A drone's motors are covered. This is the upper half of one cover. Datum: the motor's axis, at the height of the arm tube's axis; x outward.

- Motor: 59 mm across up to height 32, then an 18 mm turning boss. The propeller's underside is at 47.
- Arm tube: 40 mm in diameter, ends at x = -39. The cover closes round its upper half.
- A lower half meets it at height 0. Four 2.9 mm thread-forming screws come up from below at radius 37, at ±25° and ±131° from x. They need seats at height 1.5; the first two clamp the motor's mount, whose top is there.
- Air inside reaches 60 °C. The propeller's wash presses with about 1 N; rain and sun come from above.
- As light as it can be, at the end of an arm.
- 1,200 a year.

At 1,200 a year, a double-curved shell with screw posts pays for an injection mould. PC-ABS is comfortable at 60 °C and tough enough for knocks, and a 1.1 mm wall keeps the arm's tip light. It is painted white, because sun makes bare PC-ABS brittle.

The roof is 92 mm across and 44 high, which leaves 3 mm under the propeller. Its elliptical side opens steadily toward the parting plane, so it draws from the mould. A 22 mm hole clears the boss by 2 mm all round. Toward the body a half neck closes on the tube with 0.1 mm of play and runs into the roof through a 3 mm blend.

Four posts hang from the roof down to height 1.5. They are 5.6 mm across at the tip and widen upward, for draft. Each is tied to the wall by a 1.1 mm rib, so that a long thin post doesn't bend under its screw. The pilot holes are 2.4 mm at the mouth and 24 deep. At radius 37 the posts stay over 4 mm clear of the motor.

CAD program (build123d, mm):

```python
"""Upper pod. The roof, with four posts for thread-forming screws."""

import functools
import math
from build123d import *

BOND = 0.1  # the neck's play round the tube, on the radius; it isn't glued
ARM_R = 20
SHELL_WALL = 1.1
SHELL_RIB = 1.1
SHELL_BLEND = 0.6
NECK_R = ARM_R + SHELL_WALL + 0.3  # outside of the neck that closes round the tube
POD_R, POD_FLAT, POD_TOP, POD_BLEND, POD_NECK, POD_HUB_HOLE = 46, 10, 44, 3, -49, 22
POD_BOTTOM, POD_LOWER_AXIS, POD_CORNER = -24, 60, SHELL_BLEND + SHELL_WALL
POST_R, POST_ANGLES, POST_D, POST_PILOT, POST_PILOT_L = 37, (25, -25, 131, -131), 5.6, 2.4, 24  # the first two clamp the mount's fork
SHELF_T = 3
UP = (Align.CENTER, Align.CENTER, Align.MIN)


def polar(r, count, start=0):
    return [(r * math.cos(a), r * math.sin(a)) for a in (math.radians(start + 360 * k / count) for k in range(count))]


POSTS = [polar(POST_R, 1, angle)[0] for angle in POST_ANGLES]


def pod_egg(side, inset):
    """The pod's round body as its upper (side 1) or lower (-1) half has it, with its mirror image."""
    height = (POD_TOP if side > 0 else POD_LOWER_AXIS) - inset
    with BuildPart() as egg:
        with BuildSketch(Plane.XZ) as outline:
            with BuildLine():
                EllipticalCenterArc((POD_FLAT, 0), POD_R - POD_FLAT - inset, height, start_angle=-90, arc_size=180)
                Polyline((POD_FLAT, height), (0, height), (0, -height), (POD_FLAT, -height))
            make_face()
            if side < 0:  # the bowl's flat floor
                Rectangle(4 * POD_R, -2 * (POD_BOTTOM + inset), mode=Mode.INTERSECT)
                fillet(outline.vertices().group_by(Axis.X)[-1], POD_CORNER - inset)
        revolve(axis=Axis.Z)
    return egg.part


@functools.cache
def pod_form(side):
    """One half of the pod, solid, with the neck that closes round the tube."""
    with BuildPart() as form:
        add(pod_egg(side, 0))
        with BuildSketch(Plane.XZ if side < 0 else Plane.XZ.rotated((180, 0, 0))):
            Polygon((POD_NECK - 0.8, 0), (0, 0), (0, NECK_R), (POD_NECK, NECK_R), align=None)
        revolve(axis=Axis.X)
        fillet(form.edges(Select.NEW), POD_BLEND)
        split(bisect_by=Plane.XY, keep=Keep.TOP if side > 0 else Keep.BOTTOM)
    return form.part


def pod_shell(side):
    with BuildPart() as shell:
        add(pod_form(side))
        add(pod_egg(side, SHELL_WALL), mode=Mode.SUBTRACT)
        Cylinder(ARM_R + BOND, 2 * POD_R, rotation=(0, -90, 0), align=UP, mode=Mode.SUBTRACT)
    return shell.part


with BuildPart() as posts:
    with Locations(*[(x, y, SHELF_T / 2) for x, y in POSTS]):
        Cone(POST_D / 2, POST_D / 2 + 0.4, POD_TOP, align=UP)
    with BuildSketch(Plane.XY.offset(SHELF_T)):
        with Locations(*[Rot(0, 0, angle) * Pos(POST_R + 6, 0) for angle in POST_ANGLES]):
            Rectangle(12, SHELL_RIB)
    extrude(amount=POD_TOP, taper=-0.6)
    add(pod_egg(1, SHELL_WALL / 2), mode=Mode.INTERSECT)
with BuildPart() as pod:
    add(pod_shell(1))
    add(posts.part)
    with Locations(*[(x, y, SHELF_T / 2) for x, y in POSTS]):
        Cone(POST_PILOT / 2, POST_PILOT / 2 - 0.2, POST_PILOT_L, align=UP, mode=Mode.SUBTRACT)
    Hole(POD_HUB_HOLE / 2)

result = pod.part
```
